A rod actuator that tilts a robot arm's wrist needs its rear end held beside the forearm, which is a thin stainless tube 20 mm wide and 35 mm deep. The actuator's eye is 19.6 mm wide with a 9.5 mm radius, and its middle lies 33 mm from the forearm's middle plane. A 6 mm screw is the hinge pin; it runs on through the forearm, 9.7 mm below the forearm's centre line. The actuator's case begins 20 mm from the pin and swings about 6°. The actuator can push or pull 2000 N when it stalls. Only one is made each year, for dusty outdoor use.

One piece of 35 × 20 × 1.5 mm stainless box tube gives both ears of the hinge and a flat side to weld to the forearm. It is sawn 61 mm long, with the pin's hole 9 mm from one end, well clear of the actuator's case.

A milled notch, 22 mm deep and 26 mm wide, lets the eye in. It keeps the outer wall whole as one ear, 0.7 mm from the eye. On the forearm's side the wall keeps 6 mm of flange, and a loose sleeve on the pin fills the 11.7 mm beside the eye.

The eye sits nearer the outer ear, which takes two thirds of the load: 1330 N on 6 × 1.5 mm is 148 MPa. The inner ear is backed by the forearm. The holes are reamed in line with the forearm after welding.

CAD program (build123d, mm):

```python
"""Actuator stub. The origin is the middle of the sawn end next to the pin, and x runs along the tube.
The forearm lies toward +y, with its middle plane at y = 27.5."""

import math
from build123d import *

TUBE_R = 2.5
FOREARM_TUBE = (20, 35, 1.5)
CORNER_R = 3.5
EYE_PIN = 6
WRIST_Y, STUB = -33, (52, 58, 9)  # the eye's middle from the forearm's middle plane; the stub's length above its pin, its slope on the arm (not used here), and its length below the pin
MIN = (Align.CENTER, Align.CENTER, Align.MIN)
CUT = Mode.SUBTRACT
X, Y, Z = Vector(1, 0, 0), Vector(0, 1, 0), Vector(0, 0, 1)


def at(origin, z=Z, x=None):
    return Location(Plane(origin, z_dir=z, x_dir=x or (Y if abs(Vector(z).X) > 0.9 else X)))


def box_tube(size, length, start=0, end=0, holes=()):
    """A box tube along x, its ends bevelled about y. Holes are (diameter, point, direction, depth), drilled from the point."""
    w, h, wall = size
    with BuildPart() as tube:
        with BuildSketch(Plane.YZ.offset(-h)):
            RectangleRounded(w, h, TUBE_R)
            RectangleRounded(w - 2 * wall, h - 2 * wall, TUBE_R - wall, mode=CUT)
        extrude(amount=length + 2 * h)
        split(bisect_by=Plane((0, 0, 0), z_dir=(1, 0, -math.tan(math.radians(start)))))
        split(bisect_by=Plane((length, 0, 0), z_dir=(-1, 0, math.tan(math.radians(end)))))
        for d, point, way, depth in holes:
            with Locations(at(point, way)):
                Cylinder(d / 2, depth, align=MIN, mode=CUT)
    return tube.part


STUB_TUBE = ((FOREARM_TUBE[1], FOREARM_TUBE[0], FOREARM_TUBE[2]), STUB[0] + STUB[2], 0, 0, [(EYE_PIN, (STUB[2], FOREARM_TUBE[1] / 2, 0), -Y, FOREARM_TUBE[1] + 2)])
STUB_NOTCH = (22, FOREARM_TUBE[1] - 2 * TUBE_R - 4)
STUB_NOTCH_Y = WRIST_Y + (FOREARM_TUBE[0] + FOREARM_TUBE[1]) / 2 + 2.5

with BuildPart() as stub:
    add(box_tube(*STUB_TUBE))
    with BuildSketch():
        with Locations((0, STUB_NOTCH_Y)):
            RectangleRounded(2 * STUB_NOTCH[0], STUB_NOTCH[1], CORNER_R)
    extrude(amount=FOREARM_TUBE[0], both=True, mode=CUT)

result = stub.part
```
